- Lower line terminal of a 12 kV, 100 A fuse cutout: it takes current from the bronze hinge to the outgoing conductor's clamp.
- Datum: an M8 bolt axis at the underside of the hinge's deck. Rear is away from the fuse holder.
- Two skirts under the deck, 31 mm apart and 5 mm deep, run from the bolt to 12 mm behind it. They are there to keep the terminal from swivelling.
- The clamp is 24 mm high and needs a flat, upright face 25 mm behind the datum. Its square-necked M8 stud is centred 31 mm below.
- The conductor may pull with 100 N in line with the stud.
- When the holder swings open, a pin head on it comes to 2.5 mm behind the datum, 59 mm below. Nothing may touch it.
- Outdoors with salt and dirt, -40 to +40 °C.
- 20,000 are needed each year.

Current and conductor pull both go through this tab, so it is one bent bar of brass, which conducts and is strong enough without a steel backing.

- **Section:** 30 × 5 mm. Beside a 9 mm square hole 105 mm² remains, about 1 A/mm² at 100 A.
- **Strength:** 100 N at 28.5 mm below the foot's middle is 2.9 N m. At the bolt's hole, 21 × 5 mm sees about 33 MPa.
- **Foot:** 30 mm wide between skirts 31 mm apart, so a single bolt holds it square.
- **Square holes:** they stop the M8 bolts from turning, so each is tightened with one spanner from the nut's side.
- **Lower end:** it turns forward in a 17 mm toe, with an 8 mm slot through the bend. The toe ends 5.5 mm behind the bolt axis, short of the open holder's pin head.
- **Making:** a progressive die pierces and bends it, with 5 mm inside radii. Tin keeps the joints with hinge and clamp from corroding.

CAD program (OpenSCAD, mm):

```openscad
// Lower tab.

$fn = 96;
eps = 0.01;

CORNER_R = 3;
TAB_T = 5;
TAB_W = 30;
TAB_R = 5;
TAB_X = 22.5;
TAIL = 14;
LOWER_TAB_H = 53;
LOWER_TOE = 17;
LOWER_STUD = -31;
TOE_SLOT_W = 8;  // through the toe's bend
TOE_SLOT_L = 9.5;  // its length along each leg
TOE_SLOT_R = 1.5;
SQUARE_HOLE = 9;
LOWER_TAB_PATH = [
    [-TAIL, -TAB_T / 2],
    [TAB_X, -TAB_T / 2],
    [TAB_X, -LOWER_TAB_H],
    [TAB_X - LOWER_TOE, -LOWER_TAB_H]
];

function arc(centre, r, from, to, steps = $fn / 4) =
    [for (i = [0 : steps])
        let (a = from + (to - from) * i / steps)
        centre + r * [cos(a), sin(a)]];

// What rounding takes off a corner at the origin, between +x and +y.
module corner_cut(r) {
    difference() {
        translate([-eps, -eps]) square(r + eps);
        translate([r, r]) circle(r);
    }
}

// A strip bent along a C-shaped path, with the corners of its ends rounded.
module bent(path, thickness, radius, width, corner) {
    half = [0, thickness / 2];
    middle_r = radius + thickness / 2;
    upper = path[1] + [-middle_r, -middle_r];
    lower = path[2] + [-middle_r, middle_r];

    difference() {
        rotate([90, 0, 0])
            linear_extrude(width, center = true)
                polygon(concat(
                    [path[0] + half],
                    arc(upper, radius + thickness, 90, 0),
                    arc(lower, radius + thickness, 0, -90),
                    [path[3] - half, path[3] + half],
                    arc(lower, radius, -90, 0),
                    arc(upper, radius, 0, 90),
                    [path[0] - half]
                ));
        for (end = [path[0], path[3]], side = [0, 1])
            mirror([0, side, 0])
                translate([end[0], -width / 2, end[1]])
                    linear_extrude(thickness + 2 * eps, center = true)
                        corner_cut(corner);
    }
}

// A terminal tab with square holes for the necks of two DIN 603 M8 bolts.
module tab(path, thickness, stud) {
    hole = [SQUARE_HOLE, SQUARE_HOLE, thickness + 2 * eps];
    difference() {
        bent(path, thickness, TAB_R, TAB_W, CORNER_R);
        translate([0, 0, path[0][1]]) cube(hole, center = true);
        translate([TAB_X, 0, stud]) rotate([0, 90, 0]) cube(hole, center = true);
    }
}

module rounded_box(size, r) {
    hull()
        for (x = [-1, 1], y = [-1, 1], z = [-1, 1])
            translate([x * (size[0] / 2 - r), y * (size[1] / 2 - r), z * (size[2] / 2 - r)])
                sphere(r);
}

difference() {
    tab(LOWER_TAB_PATH, TAB_T, LOWER_STUD);
    translate([TAB_X, 0, -LOWER_TAB_H])
        rounded_box([2 * TOE_SLOT_L, TOE_SLOT_W, 2 * TOE_SLOT_L], TOE_SLOT_R);
}
```
